Lying across the base of an indoor 19-inch rack, this member joins two uprights and rests on two feet; 3,000 are needed a year. Measured from its mid-length, mid-depth and underside, the uprights' outer faces stand at x = ±300 and they are 90 mm deep, each with a 2 mm side web whose 50 mm wide tongue reaches down to the underside, walls running 43 mm inward, rails starting 55.3 mm up, M8 nuts front and rear at x = ±286, 14 mm up, and x = ±267, 40 mm up, and 0.08 mm of coat on every face. The feet take M8 screws at x = ±250.5, y = ±22 and must seat against the uprights' outer faces; each bends the member's end with 44 N m, while the uprights must be kept from closing in, and an M6 earth stud needs a place at the rear.

The bending from the feet asks for a deep, stiff section, so this is a lipped channel, open upward, in 2 mm S235 steel. At 599 mm it fits a press brake: laser cut, folded four times and powder coated.

- **Section:** 90.8 mm inside gives each upright 0.4 mm a side for coats and bend scatter. The walls are 55 mm high with 15 mm lips.
- **Ends:** the lips stop 44.5 mm from the rack's sides, just past the uprights' walls. Beyond them the walls drop to 50 mm, with a 4 mm radius at the lip's root.
- **Notches:** 53 mm wide for the 50 mm tongue. Their roots lie 0.2 mm behind the web; two coats take 0.16 of that, so they stop the uprights moving inward.
- **Length:** each end is 0.5 mm short, so the feet seat on the uprights.
- **Holes:** 9 mm for M8, eight in the walls and four in the floor, so the frame can be squared. A 7 mm earth hole is in the rear wall, at x = −190, 36 mm up.

The model, in CadQuery:

```python
"""Bottom crossmember. A lipped channel, with holes for the feet and the earth point."""

import cadquery as cq

WIDTH = 600
CORNER_SCREWS = ((14, 14), (33, 40))  # in from the frame's side, and from its top or bottom; the outer one's nut clears the bend
SCREW_HOLE = 9  # clearance for M8, so that the frame can be squared across its bends
SMALL_HOLE = 7  # clearance for M6
CORNER_R = 3  # free corners of the lips
NOTCH_R = 1  # root of a notch, which runs at least this far past the bend that it takes away
POST_T = 2
POST_DEPTH = 90
POST_FACE = 48
TENON = 50  # at each end of the web; its shoulders seat on the crossmember's floor
BOTTOM_T = 2
CROSS_HEIGHT = 55
CROSS_LIP = 15
CROSS_CHAMFER = 10
LIP_ROOT_R = 4  # where a lip ends and its wall runs on
CROSS_PLAY = 0.4  # a side, for two coats and the scatter of the bends
CROSS_SHORT = 0.5  # at each end, so that a foot seats on the upright's web
MORTISE_PLAY = 1.5  # beside the tenon
MORTISE_GAP = 0.2  # behind the tenon, filled by two coats: the stop that keeps the opening
EARTH_X, EARTH_Z = -190, 36
FOOT_T = 2.5
FOOT_WIDTH = 70
LEDGE_SCREW_IN, LEDGE_SCREW_Y = 18, 22  # a driver passes the lips and the rails, and a spanner the inner wall
POST_TAB = POST_FACE - 2 * POST_T - NOTCH_R  # width of a wall inside a crossmember
CROSS_INSIDE = POST_DEPTH + 2 * CROSS_PLAY
CROSS_LENGTH = WIDTH - 2 * CROSS_SHORT
CROSS_TAB = CROSS_HEIGHT - 2 * BOTTOM_T - NOTCH_R  # height of a wall beside an upright
LIP_LENGTH = WIDTH - 2 * (POST_TAB + NOTCH_R + CROSS_SHORT)  # the lips run on past the uprights' steps
MORTISE_WIDTH, MORTISE_DEPTH = TENON + 2 * MORTISE_PLAY, POST_T + MORTISE_GAP  # deep from the frame's side
CROSS_WALL_HOLES = [(side * (WIDTH / 2 - x), z) for side in (1, -1) for x, z in CORNER_SCREWS]
FOOT_X = WIDTH / 2 + FOOT_T - FOOT_WIDTH / 2
LEDGE_SCREW_X = FOOT_X - FOOT_WIDTH / 2 + LEDGE_SCREW_IN
FLOOR_HOLES = [(x, y) for x in (LEDGE_SCREW_X, -LEDGE_SCREW_X) for y in (-LEDGE_SCREW_Y, LEDGE_SCREW_Y)]


def channel(t):
    """A lipped channel of sheet of thickness t, open upward, with bends of inner radius t."""
    outside = CROSS_INSIDE + 2 * t
    low = (True, True, False)
    inside = (
        cq.Workplane("XY", origin=(0, 0, t))
        .box(CROSS_LENGTH, CROSS_INSIDE, CROSS_HEIGHT - 2 * t, centered=low)
        .edges("|X").fillet(t)
    )
    opening = (
        cq.Workplane("XY", origin=(0, 0, CROSS_HEIGHT / 2))
        .box(CROSS_LENGTH, outside - 2 * CROSS_LIP, CROSS_HEIGHT / 2, centered=low)
    )
    return (
        cq.Workplane("XY")
        .box(CROSS_LENGTH, outside, CROSS_HEIGHT, centered=low)
        .edges("|X").fillet(2 * t)
        .cut(inside)
        .cut(opening)
    )


def crossmember(t):
    """A lipped channel, drawn open upward; its ends lap the uprights and take their tenons."""
    end = CROSS_LENGTH / 2
    step = (
        cq.Workplane("XZ")
        .moveTo(end, CROSS_TAB - CROSS_CHAMFER)
        .lineTo(end, CROSS_HEIGHT)
        .lineTo(LIP_LENGTH / 2, CROSS_HEIGHT)
        .lineTo(LIP_LENGTH / 2, CROSS_TAB + LIP_ROOT_R)
        .tangentArcPoint((LIP_ROOT_R, -LIP_ROOT_R))
        .lineTo(end - CROSS_CHAMFER, CROSS_TAB)
        .close()
        .extrude(CROSS_INSIDE, both=True)
    )
    wall_holes = (  # in the rear wall too
        cq.Workplane("XZ")
        .pushPoints(CROSS_WALL_HOLES)
        .circle(SCREW_HOLE / 2)
        .extrude(CROSS_INSIDE, both=True)
    )
    mortises = (
        cq.Workplane("XY")
        .pushPoints([(-WIDTH / 2, 0), (WIDTH / 2, 0)])
        .rect(2 * MORTISE_DEPTH, MORTISE_WIDTH)
        .extrude(t)
        .edges("|Z").fillet(NOTCH_R)
    )
    return (
        channel(t)
        .cut(step)
        .cut(step.mirror("YZ"))
        .cut(wall_holes)
        .edges("|Z").edges(">Z").fillet(CORNER_R)
        .cut(mortises)
    )


floor_holes = cq.Workplane("XY").pushPoints(FLOOR_HOLES).circle(SCREW_HOLE / 2).extrude(BOTTOM_T)
earth_hole = cq.Workplane("XZ").center(EARTH_X, EARTH_Z).circle(SMALL_HOLE / 2).extrude(-CROSS_INSIDE)

result = crossmember(BOTTOM_T).cut(floor_holes).cut(earth_hole)
```
